- Closes the underside of a model servo, over its circuit board. z is measured up from the servo's base, y from mid-length toward the lead.
- Meets the case body at z 6, where that is 20.3 × 40.3 mm outside. Locating ribs of the body reach down inside to z 4.2.
- Takes the heads of four 2 mm screws, 3 mm across and 1.3 mm high, on 15.6 × 35.6 mm. Nothing may stand below z 0.
- Board: 17.4 mm wide, y -18.6 to 15.4, underside at z 3.2, with parts soldered beneath it. Its two corners at the -y end are notched 3.6 mm square to clear the screws' posts. It needs backing if the servo is knocked.
- A flat lead, 3.6 × 1.2 mm, leaves through the +y end at z 2.6 in a rubber grommet, put in before the cover. A tongue on the body fills the end wall above the grommet, from z 6 down to z 4.0.
- The whole must pass a 41 × 20.5 mm cut-out.
- Tooling without side cores; 20,000 a year.

This is a shallow tray, moulded in glass-filled PBT and parted at its rim. A 1.2 mm floor leaves 2 mm under the board for its soldered parts. Four ledges rise to z 3.0, just 0.2 mm below the board, and catch it in a knock without pressing on it in normal use.

The grommet is already on the lead when the cover goes on, so its opening is a notch from the rim down to the floor. It is 5.8 mm wide at the bottom and widens by 4° a side, which guides the rubber in and lets the mould open without a side core.

Each screw head sits on a face at z 1.4, so it ends 0.1 mm above the base plane. Full-height corner posts carry the clamping force to the rim. The corners of the base stand back 0.8 mm round the heads, and the long lower edges are chamfered. The walls lean 0.6° for the mould.

The model, in CadQuery:

```python
"""Bottom cover."""

from math import radians, tan
import cadquery as cq

WIDTH, LENGTH, HEIGHT = 20, 40, 38
CORNER = 1
WALL = 1
DRAFT, SHUT_OFF = 0.6, 4  # the walls lean for the mould
SLOPE = tan(radians(DRAFT))
LOWER_SEAM, UPPER_SEAM = 6, 26.7
BASE_STEP, SCREW_RECESS_R = 0.8, 1.8  # the corners of the base stand back for the screws, and its long edges are chamfered
NICK_WIDE, NICK_HIGH, NICK_DEEP = 2.2, 0.4, 0.3  # in the outer edge of the rim, at the -y end
SEAM_WIDTH, SEAM_LENGTH = (s - 2 * (UPPER_SEAM - HEIGHT / 2) * SLOPE for s in (WIDTH, LENGTH))
BASE_WIDTH, BASE_LENGTH = (s + 2 * (UPPER_SEAM - LOWER_SEAM) * SLOPE for s in (SEAM_WIDTH, SEAM_LENGTH))
BASE_CORNER = CORNER + (UPPER_SEAM - LOWER_SEAM) * SLOPE
FLOOR = 1.2
BASE_EDGE = 0.4
RIB = 0.9
INSIDE_R = 0.3
SCREW_ACROSS, SCREW_ALONG, POST_R = 15.6, 35.6, 1.95
SCREW_HOLE = 2.2
SCREW_SEAT = 1.4
SCREW_SEAT_D = 3.3
EDGE = 0.1
BOARD_Z = 3.2
CLAMP_YS, LEDGE_X, BOARD_PLAY = (-4.4, 13.6), 7.8, 0.2
NECK_WIDE = 5.8
SCREW_PLACES = [(sx * SCREW_ACROSS / 2, sy * SCREW_ALONG / 2) for sy in (-1, 1) for sx in (-1, 1)]


def up(z):
    return cq.Workplane("XY", origin=(0, 0, z))


def posts(z, radius, height, taper):
    """The four corner posts, each rounded about its screw; the radius is that of the top."""
    side = 8
    foot = radius + height * tan(radians(taper))
    corners = (
        cq.Sketch()
        .rarray(SCREW_ACROSS + side - 2 * foot, SCREW_ALONG + side - 2 * foot, 2, 2)
        .rect(side, side)
        .reset()
        .vertices()
        .fillet(foot)
    )
    return up(z).placeSketch(corners).extrude(height, taper=taper)


def notch_width(z):
    return NECK_WIDE + 2 * (z - FLOOR) * tan(radians(SHUT_OFF))


def grommet_notch():
    """The opening for the grommet, through the cover's end wall."""
    return (
        up(LOWER_SEAM)
        .center(0, LENGTH / 2)
        .rect(notch_width(LOWER_SEAM), 4 * WALL)
        .extrude(-(LOWER_SEAM - FLOOR), taper=SHUT_OFF)
    )


def seam_nick():
    return (
        up(LOWER_SEAM)
        .center(0, -BASE_LENGTH / 2 + NICK_DEEP - WALL / 2)
        .rect(NICK_WIDE, WALL)
        .extrude(-NICK_HIGH, taper=SHUT_OFF)
    )


def bottom_cover_skin():
    """The bottom cover before it is hollowed."""
    outline = cq.Sketch().rect(BASE_WIDTH, BASE_LENGTH).vertices().fillet(BASE_CORNER)
    return (
        up(LOWER_SEAM)
        .placeSketch(outline)
        .extrude(-LOWER_SEAM, taper=DRAFT)
        .cut(posts(0, SCREW_RECESS_R, BASE_STEP, SHUT_OFF))
        .edges("<Z").edges("<X or >X").chamfer(BASE_STEP - EDGE)
        .edges("<Z").edges("<Y or >Y").fillet(BASE_EDGE)
        .cut(up(0).pushPoints(SCREW_PLACES).circle(SCREW_SEAT_D / 2).extrude(SCREW_SEAT))
    )


# ledges that back the board in a knock
ledges = (
    up(FLOOR)
    .pushPoints([(sx * (LEDGE_X + WIDTH / 2) / 2, y) for y in CLAMP_YS for sx in (-1, 1)])
    .rect(WIDTH / 2 - LEDGE_X, RIB)
    .extrude(BOARD_Z - BOARD_PLAY - FLOOR, taper=DRAFT)
)

room = (
    up(LOWER_SEAM)
    .rect(BASE_WIDTH - 2 * WALL, BASE_LENGTH - 2 * WALL)
    .extrude(-(LOWER_SEAM - FLOOR), taper=DRAFT)
    .edges("<Z").fillet(INSIDE_R)
    .cut(posts(FLOOR, POST_R, LOWER_SEAM - FLOOR, DRAFT))
    .cut(posts(FLOOR, SCREW_RECESS_R + WALL, SCREW_SEAT, DRAFT))
    .cut(ledges)
)

screw_hole = cq.Solid.makeCone(
    SCREW_HOLE / 2, SCREW_HOLE / 2 + (LOWER_SEAM - SCREW_SEAT) * SLOPE, LOWER_SEAM - SCREW_SEAT
)
screw_holes = up(SCREW_SEAT).pushPoints(SCREW_PLACES).eachpoint(lambda loc: screw_hole.moved(loc), True)

result = (
    bottom_cover_skin()
    .cut(room)
    .cut(grommet_notch())
    .cut(seam_nick())
    .cut(screw_holes)
)
```
